- Joins the four level legs of a mobile cart to its tower, which leans 5.5 degrees forward.
- Datum: centre of the legs' top plane, x forward, y across.
- Above: a flat base plate, 16 mm over the datum, falling toward the front. It has holes for M6 screws, square to its slope, at about (22, ±132) and (-52, ±78); the screws reach 10.5 mm past it.
- Below: 52 mm wide legs, countersunk for M8 screws that reach 12 mm past their tops. Front legs: (23.5, ±71.9) and (-17.1, ±52.5). Rear legs: (-41.8, ±146.6) and (-30.5, ±117.8).
- Keep clear: air slots in the base plate from x = -93 to -73, and screw heads 14 mm across at y = ±177.
- Load: 200 N up from the floor at each front castor, (288, ±198).
- Indoors, wiped damp. Weight counts. 20 a year.

The piece has to turn a level plane into a 5.5 degree one and give thread to twelve screws. I mill it from aluminium 6061-T6: one clamping makes underside, outline, window and leg threads, and an angle plate sets the slope.

It runs from x = -64 to 44 and to y = ±160, which leaves air slots and screw heads free. Thickness falls from 22.2 mm at the rear to 11.8 mm at the front. At the foremost leg screws, 13.7 mm remains for the 12 mm that they reach.

A front leg pries on the wedge's front edge, 270 mm from its castor. If the inner screw, 68 mm behind that edge, takes it all, it pulls 200 × 270 / 68 = 794 N, or 22 MPa in an M8.

An 84 × 72 mm window between the front legs' roots saves about 0.27 kg and misses every screw. The edges of both faces are broken by 0.3 mm.

The part in CadQuery (millimetres):

```python
"""Leg wedge. Level underneath for the legs, sloping on top for the tower's lean."""

import cadquery as cq

EDGE_BREAK = 0.3  # on the cut edges that a hand meets: milled on blocks and plates, brushed on sheet and sawn ends
SOLE_Z = 82
FRONT_CASTOR, REAR_CASTOR = (288, 198), (-66, 208)
FRONT_SPLAY, REAR_SPLAY = 25.5, 111.5  # from +x
LEG_LAND = 18  # height of the flat that seats under the wedge
FRONT_LEG = dict(screws=(-293, -338))
REAR_LEG = dict(screws=(-66, -97))
WEDGE_X, WEDGE_HALF, WEDGE_R = (-64, 44), 160, 12
WEDGE_WINDOW = (84, 72)  # between the roots of the front legs
WEDGE_Z = SOLE_Z + LEG_LAND
WEDGE_SCREWS = [(x, s * y) for x, y in ((22, 132), (-52, 78)) for s in (-1, 1)]
LEAN = 5.5
TOWER_Z = 116
SIDES = (-1, 1)  # near, far
LEG_THREAD, TOWER_THREAD = 8, 6
TAP_DEPTH = 22  # right through the wedge

TOWER = cq.Plane(cq.Location((0, 0, TOWER_Z - WEDGE_Z), (0, LEAN, 0)))
FRONT_LEGS = [cq.Location((FRONT_CASTOR[0], s * FRONT_CASTOR[1], 0), (0, 0, s * FRONT_SPLAY)) for s in SIDES]
REAR_LEGS = [cq.Location((REAR_CASTOR[0], s * REAR_CASTOR[1], 0), (0, 0, s * REAR_SPLAY)) for s in SIDES]

leg_screws = [
    (place * cq.Location((x, 0, 0))).toTuple()[0]
    for legs, leg in ((FRONT_LEGS, FRONT_LEG), (REAR_LEGS, REAR_LEG))
    for place in legs
    for x in leg["screws"]
]

above = cq.Workplane(TOWER).box(400, 400, 60, centered=(True, True, False))
leg_bores = cq.Workplane("XY").pushPoints(leg_screws).circle(LEG_THREAD / 2).extrude(TAP_DEPTH)
top_bores = cq.Workplane(TOWER).pushPoints(WEDGE_SCREWS).circle(TOWER_THREAD / 2).extrude(-TAP_DEPTH)

result = (
    cq.Workplane("XY")
    .center(sum(WEDGE_X) / 2, 0)
    .rect(WEDGE_X[1] - WEDGE_X[0], 2 * WEDGE_HALF)
    .rect(*WEDGE_WINDOW)
    .extrude(2 * (TOWER_Z - WEDGE_Z))
    .edges("|Z")
    .fillet(WEDGE_R)
    .cut(above)
    .edges("not |Z")
    .chamfer(EDGE_BREAK)
    .cut(leg_bores)
    .cut(top_bores)
)
```
